- Joins the forearm tube of a robot to its elbow housing.
- Datum: the mouth of the housing's socket; plus points out along the forearm.
- Socket: bore 144 mm, 20.5 mm deep, outside 160 mm. Sixteen M5 x 16 countersunk screws come in radially at -8.5 mm. The joint must keep dust out with an O-ring of 2 mm cord.
- Tube: outside 95.25 mm, its end at +35 mm, bored to 89 mm for 52 mm. Four M4 countersunk screws come in 36 mm from its end. It is bonded with a line of 0.1 mm.
- A harness must pass through the middle.
- Bending up to 970 N·m for a moment when a brake shuts.
- The part between socket and tube is visible.
- 150 a year.

Everything here is round and on one axis, so it needs no casting pattern. I turn it from 6061-T6 in two chuckings and tap the radial threads in a jig.

The spigot is 143.9 mm across and 20 mm long, with the O-ring groove near its tip, beyond the screws, so dust that creeps in under their heads and along the fit stops there. Its wall is 11 mm, enough for M5 threads right through. Dust could follow those threads past the O-ring into the hollow middle, so the screws are set with sealing threadlocker.

From a rim of 158 mm a cone runs down to the tube over 32 mm. The inside follows it from 122 to 74.8 mm, which saves mass and leaves the harness a smooth path.

The plug is 88.8 mm across, 50 mm long and 7 mm thick. Even if it took the 970 N·m alone, the stress in the section through its four screw holes would be about 30 MPa, and at the holes' edges some 90 MPa; 6061-T6 yields at 240 MPa or more. Those 7 mm also give M4 ten turns of thread.

CAD program (build123d, mm):

```python
"""Elbow collar."""

import math
from functools import cache
from types import SimpleNamespace as Sizes
from build123d import *

BIG_KIT = Sizes(name="Large", tube=28.575, tube_wall=1.6, tube_fit=28, shaft_bore=31.75, hub_seat=38, brake=104, brake_h=30, brake_nm=6, brake_g=950,
                pcd=92, screw=4, brake_screw=30, top_screw=10, ring=58, low_spacer=20, high_spacer=20, board=124, board_bore=36, retainer=3.04,
                nose=35, nose_seal=45, encoder_hub=35, drum=48, leaf_r=33, leaf=1.5, core=4.2, pole_pitch=11, lead=5, window=20, plug_r=50, plug_h=13, dowel=5, dowel_l=20)
BEARING_W = 7
SPRING_GAP = 0.8
BOARD_T = 1.6
READER_T = 2
SLIP = 0.1
TUBE_SEAT = 1.5
HEAT_PLATE_T = 7.94
GAP_PAD_T = 2.4


def joint_size(**sizes):
    """A joint's sizes, with the levels that follow from them."""
    j = Sizes(**sizes)
    j.neck = j.barrel - 2                              # branch, and the band of the output flange
    j.gear_face = j.end + j.gear_ring + j.gear_sunk    # the flexspline's flange
    j.spline_face = j.gear_face - j.gear_h
    j.shoulder = j.gear_face + j.plate
    j.dowel_tip = j.gear_face - j.hat + 0.5
    j.dowel_hole = j.dowel_tip + j.kit.dowel_l + 1 - j.shoulder
    j.stack_low = j.shoulder + 4 + j.winding
    j.stack_top = j.stack_low + j.stack
    j.web = j.stack_top + j.winding + 4
    j.pad = j.web + BEARING_W + SPRING_GAP + j.web_lip  # the brake's seat
    j.sleeve = j.stator + 2 * j.wall + 2
    j.brake_top = j.pad + j.kit.brake_h
    j.board_z = j.brake_top + READER_T + j.kit.low_spacer
    j.reader_z = j.board_z + BOARD_T + j.kit.high_spacer
    j.retainer_z = j.reader_z + READER_T
    j.ledge = j.board_z - GAP_PAD_T - HEAT_PLATE_T
    j.tube_low = j.spline_face - j.flange_web + TUBE_SEAT
    j.tube_top = j.retainer_z + j.kit.retainer + 3
    return j


MEDIUM = joint_size(name="Medium", kit=BIG_KIT, barrel=160, back=116, top=130, seam=72, step=-58, end=-105, band_end=-123, branch=112, wall=6,
                    cap_wall=3, cap_round=10, cap_screw=4, cap_len=16, fins=0, spigot=144, spigot_h=20, radial=5, radial_len=16, radials=16, radial_at=8.5, cord=2,
                    # inside
                    gear_size=32, ratio=160, gear=142, gear_ring=28, gear_sunk=1, gear_h=43, gear_pcd=132, spline=122, spline_pcd=100, cup=80, hat=4,
                    gear_screw=5, gear_screws=12, gear_len=45, spline_screws=16, spline_len=25, gear_g=3000, plate=7, flange_web=17,
                    stator=94, stator_bore=60, stack=36, winding=8, magnet_seat=47, motor_g=1150, watts=950, web_lip=4.2, branch_bore=134, bore_start=40, cap_blend=1,
                    journal=40, bearing=52, bearing_name="6808", snap_ring=(39, 2.3, 1.5), waves=6, cam_seat=38, bundle=7.6, rated=281, peak=484, speed=120)
FORE_TUBE = 95.25
FORE_SEAT = 89
TUBE_GLUE = 0.2
ELBOW_COLLAR = Sizes(joint=MEDIUM, tube=FORE_TUBE, seat=FORE_SEAT, cone=35, plug=50)
TUBE_SCREW, TUBE_SCREWS, TUBE_SCREW_AT, PLUG_WALL = 4, 4, 36, 7
PITCH = {2.5: 0.45, 3: 0.5, 4: 0.7, 5: 0.8, 6: 1, 8: 1.25, 10: 1.5, 12: 1.75, 16: 2}
SUNK = 0.5
DOWN = (Align.CENTER, Align.CENTER, Align.MAX)
ALONG_X = Rot(0, 90, 0)


def round_about(diameter, count, z):
    """Places round a cylinder, looking outward, half a pitch off the x axis."""
    return [Rot(0, 0, 360 * (k + 0.5) / count) * Pos(diameter / 2, 0, z) * ALONG_X for k in range(count)]


def cornered(points):
    """Each corner (x, y, size) as (start, middle or None, end): rounded if size > 0, chamfered if size < 0."""
    out = []
    for k, point in enumerate(points):
        here, size = Vector(point[:2]), point[2] if len(point) > 2 else 0
        back, on = ((Vector(p[:2]) - here).normalized() for p in (points[k - 1], points[(k + 1) % len(points)]))
        half = math.radians(back.get_angle(on)) / 2
        reach = size / math.tan(half) if size > 0 else -size
        middle = here + (back + on).normalized() * (size / math.sin(half) - size) if size > 0 else None
        out.append((here + back * reach, middle, here + on * reach))
    return out


def outline(points, plane=Plane.XY):
    """The face inside a list of corners."""
    corners, edges = cornered(points), []
    for (start, middle, end), (following, _, _) in zip(corners, corners[1:] + corners[:1]):
        if (end - start).length > 1e-6:
            edges.append(Edge.make_line(start, end) if middle is None else Edge.make_three_point_arc(start, middle, end))
        if (following - end).length > 1e-6:
            edges.append(Edge.make_line(end, following))
    face = Face(Wire(edges))
    return plane * (face if face.normal_at().Z > 0 else -face)


def turned(profile, mode=Mode.ADD):
    """Revolves corners (radius, z) about the z axis."""
    revolve(outline(profile, Plane.XZ), Axis.Z, mode=mode)


def drilled(places, diameter, depth):
    """Holes that go in along each place's -z."""
    with Locations(*[p * Pos(0, 0, 1) for p in places]):
        Cylinder(diameter / 2, depth + 1, align=DOWN, mode=Mode.SUBTRACT)


def pointed(places, diameter, depth):
    """Blind holes that end in the drill's point."""
    drilled(places, diameter, depth)
    with Locations(*[p * Pos(0, 0, -depth) for p in places]):
        Cone(0, diameter / 2, 0.3 * diameter, align=DOWN, mode=Mode.SUBTRACT)


def tapped(places, size, depth):
    """Blind threads, with the tap drill three pitches deeper."""
    drilled(places, size, depth)
    pointed(places, size - PITCH[size], depth + 3 * PITCH[size])


def groove(j):
    """The O-ring's groove in a spigot: its middle below the shoulder, width and root diameter."""
    width = {1.5: 2, 2: 2.5}[j.cord]
    return j.spigot_h - 1.5 - width / 2, width, j.spigot - 1.6 * j.cord


def spigot_profile(j, shoulder):
    """From the spigot's tip up to its shoulder."""
    r, (at, width, root) = (j.spigot - SLIP) / 2, groove(j)
    low, high = shoulder - at - width / 2, shoulder - at + width / 2
    return [(r, shoulder - j.spigot_h, -0.6), (r, low), (root / 2, low), (root / 2, high), (r, high), (r, shoulder)]


def spigot_threads(j, shoulder):
    return round_about(j.spigot - SLIP, j.radials, shoulder - j.radial_at)


def radial_thread(j):
    return max(j.radial_len + SUNK - (j.neck - j.spigot) / 2, (j.spigot - j.spline) / 2) + 2 * PITCH[j.radial]


def collar_profile(c):
    """z = 0 is the socket's mouth: the spigot below, the cone and the plug for the tube above."""
    j, plug = c.joint, (c.seat - TUBE_GLUE) / 2
    bore, top, recess = plug - PLUG_WALL, c.cone + c.plug, j.spline / 2
    rim = [(j.neck / 2, 0, -0.4), (j.neck / 2, 3), (c.tube / 2 + 0.3, c.cone)] if j.neck > c.tube + 5 else [(j.neck / 2, 0, -0.4), (j.neck / 2, c.cone)]
    inside = [(bore, c.cone - 12), (recess, -4)] if c.cone > 12 else [(bore, -4), (recess, -4)]
    inside = [*inside, (recess, -j.spigot_h, -0.5)] if recess > bore else [(bore, -j.spigot_h, -0.5)]
    return [*spigot_profile(j, 0), *rim, (plug, c.cone), (plug, top, -1), (bore, top, -1), *inside]


def tube_screw_places(diameter, z):
    return round_about(diameter, TUBE_SCREWS, z)


def plug_threads(c):
    return tube_screw_places(c.seat - TUBE_GLUE, c.cone + TUBE_SCREW_AT)


def collar(c):
    with BuildPart() as fitting:
        turned(collar_profile(c))
        tapped(spigot_threads(c.joint, 0), c.joint.radial, radial_thread(c.joint))
        drilled(plug_threads(c), TUBE_SCREW, PLUG_WALL + 1)
    return fitting.part


@cache
def make_elbow_collar():
    return collar(ELBOW_COLLAR)


result = make_elbow_collar()
```
